- What the player holds to push, pull and spin a foosball rod.
- The rod ends in a chromed steel tube, 16 mm outside and open at its end. The last 113 mm are free for the handle, and the last 30 mm of those are knurled.
- Neighbouring rods are 147 mm away.
- Must pass 5 Nm to the tube when a figure jams, and stay on when the rod is yanked.
- Sweaty hands, adults and children, quick wrist flicks.
- The tube's end must not be felt or come through.
- Indoor temperatures. 40,000 a year.

Grip and fixing can come from one soft piece, so I mould the handle in TPE of Shore A 90 and drive it onto the tube, without screws or glue. The bore is 15.2 mm for a 16 mm tube. At the tube's surface 5 Nm is 625 N, which over some 5,600 mm² of bore is only 0.11 MPa of shear, and the knurl bites as well. Air escapes into the open tube as the handle goes on.

It is 120 mm long, enough for a broad hand. The blind bore ends 7 mm short of the outer end and covers the tube.

Eight flats, 32 mm apart over the palm, let wet fingers turn it. Near the table it narrows to about 23 mm for thumb and forefinger, with a collar in front that stops the hand. About 3.6 mm of TPE remains around the tube at that waist.

The model, in CadQuery:

```python
"""Handle."""

import cadquery as cq

TUBE_D = 16
LEAD_IN = 2
HANDLE_L, HANDLE_R, HANDLE = 120, 18, [(11.5, -1), (17, 6, 5), (10.5, 27, 35), (16.2, 55, 90), (16.2, 121)]  # corners of its outline
HANDLE_BORE = 113
STRETCH = 0.8


def section(*corners):
    """An outline through corners; a third number rounds that corner."""
    points = [corner[:2] for corner in corners]
    outline = cq.Sketch().polygon(points + points[:1])
    for x, y, *radius in corners:
        if radius:
            corner = cq.selectors.NearestToPointSelector((x, y, 0))
            outline = outline.reset().vertices(corner).fillet(*radius)
    return outline.reset()


def revolved(*corners):
    """A round body from the corners (radius, height) of its half section."""
    return cq.Workplane("XZ").placeSketch(section(*corners)).revolve(360, (0, 0, 0), (0, 1, 0))


def push_on_bore(depth):
    """The tight bore of a soft piece, with a lead-in for the tube."""
    r = (TUBE_D - STRETCH) / 2
    return revolved((0, 0), (TUBE_D / 2, 0), (r, LEAD_IN), (r, depth), (0, depth))


handle = revolved((0, 0), (HANDLE_R, 0), (HANDLE_R, HANDLE_L - 3.5, 3), (7, HANDLE_L, 25), (0, HANDLE_L))

flats = (
    cq.Workplane("XZ")
    .placeSketch(section((0, -1), *HANDLE, (0, HANDLE[-1][1])))
    .extrude(20, both=True)
    .mirror("YZ", union=True)
)
for turn in range(0, 180, 45):  # eight flats
    handle = handle.intersect(flats.rotate((0, 0, 0), (0, 0, 1), turn + 22.5))

result = handle.cut(push_on_bore(HANDLE_BORE))
```
